We need a clockwise propeller (seen from above) for a palm-sized ducted drone: two per craft, 200,000 a year.

Datum: the fixed motor cap's top face, on the shaft's axis. The shaft is 1 mm across and plain, and ends 3.95 mm above the datum. The duct's wall is at radius 24.2. Below the blades, a strut climbs from 4.6 mm under the datum at radius 6.2 to 1.3 mm over it at the wall. Above them, guard spokes come down to 7 mm over the datum near the wall.

In hover it lifts 16 g at 33,000 rpm. At full throttle it turns at 40,000 rpm and takes 1.1 mN m. It will strike fingers and curtains, and must bend rather than splinter. It goes on by hand without glue, and the depth must come out right by itself.

PP bends where a stiffer plastic would chip, and it is light. Injection moulding gives the twisted blades in one shot.

Two blades reach radius 20.4 mm, which leaves 3.8 mm to the duct. Pitch falls from 34° at the root to 14° at the tip, as the blade's speed rises outward. The chord is widest, 7.3 mm, at radius 9.5. The blades are about 0.8 mm thick in the middle and 0.45 at their edges.

At 40,000 rpm a blade of 0.06 g, centred at radius 11.3 mm, pulls with 12 N. Over 2.6 mm² at the hub that is about 4.5 MPa, low for PP.

The hub is 6.2 mm across and hollow, which keeps its walls thin. In its bore three flat lands, 0.08 mm tight, grip the shaft over 3 mm. The bore is blind: pushed until it bottoms, the hub stands 0.6 mm above the cap.

The model, in CadQuery:

```python
"""Propeller CW. z runs up the shaft's axis; the datum, the motor cap's top face, is at z = 23.8."""

import math
import cadquery as cq

MOTOR_L = 16.5
MOTOR_Z = 6.25
SHAFT_OUT = 5
HUB_D, HUB_Z, HUB_TOP, BLADE_Z, BLADE_T = 6.2, 24.4, 30.4, 26.6, 0.75  # blade thickness
BLADE = [(2.5, 1.6, -1.8, 34), (6, 2.4, -3.3, 30), (9.5, 2.8, -4.5, 25), (13, 2.8, -3.9, 21), (17, 2.2, -2.6, 17), (20.4, 1.3, -1.4, 14)]
BORE_D, LAND_D = 1.1, 0.92  # three lands in the bore grip the shaft


def turned(*points):
    """A solid of revolution about z through (r, z) corners."""
    return cq.Workplane("XZ").polyline(points).close().revolve(360, (0, 0, 0), (0, 1, 0))


def blade_plane(r, pitch, hand):
    """Across the blade at radius r: x runs along the chord to the leading edge, y is the upper side."""
    return cq.Plane(
        origin=(r, 0, BLADE_Z),
        xDir=(0, hand * math.cos(math.radians(pitch)), math.sin(math.radians(pitch))),
        normal=(hand, 0, 0),
    )


def hub_room():
    """The hub's hollow, and the blind bore that is pressed on the shaft until it bottoms."""
    roof, tip = HUB_TOP - 2.4, MOTOR_Z + MOTOR_L + SHAFT_OUT
    room = turned(
        (0, HUB_Z - 1), (HUB_D / 2 - 0.75, HUB_Z - 1), (HUB_D / 2 - 0.8, roof), (1.35, roof), (1.3, HUB_Z),
        (BORE_D / 2 + 0.1, HUB_Z), (LAND_D / 2 - 0.05, HUB_Z + 0.4), (0, HUB_Z + 0.4),
    )
    base = cq.Workplane("XY", origin=(0, 0, HUB_Z))
    lands = base.polygon(3, 2 * LAND_D).extrude(tip - HUB_Z)  # flats at LAND_D / 2 from the axis
    bore = base.circle(BORE_D / 2).extrude(tip - HUB_Z).intersect(lands)
    return room.union(bore)


hand = -1

sections = []
for r, lead, trail, pitch in BLADE:
    camber, middle, edge = 0.035 * (lead - trail), (lead + trail) / 2, 0.3 * BLADE_T
    section = (
        cq.Workplane(blade_plane(r, pitch, hand))
        .moveTo(lead, edge)
        .threePointArc((middle, camber + BLADE_T / 2 + 0.05), (trail, edge))
        .lineTo(trail, -edge)
        .threePointArc((middle, camber - BLADE_T / 2), (lead, -edge))
        .close()
    )
    sections.append(section.val())
blade = cq.Workplane(obj=cq.Solid.makeLoft(sections))

# the hub's dome leaves the side along (-0.08, 1) and ends on the axis
side, shoulder = HUB_D / 2, BLADE_Z + 0.8
rise = HUB_TOP - shoulder
reach = (side**2 + rise**2) / (2 * (side - 0.08 * rise))
dome_r = reach * math.hypot(1, 0.08)
dome_mid = (
    side - reach + dome_r * math.cos(math.radians(45)),
    shoulder - 0.08 * reach + dome_r * math.sin(math.radians(45)),
)

prop = (
    cq.Workplane("XZ")
    .moveTo(0, HUB_Z)
    .lineTo(side - 0.05, HUB_Z)
    .lineTo(side, shoulder)
    .threePointArc(dome_mid, (0, HUB_TOP))
    .close()
    .revolve(360, (0, 0, 0), (0, 1, 0))
    .union(blade)
    .union(blade.rotate((0, 0, 0), (0, 0, 1), 180))
    .cut(hub_room())
)

result = prop
```
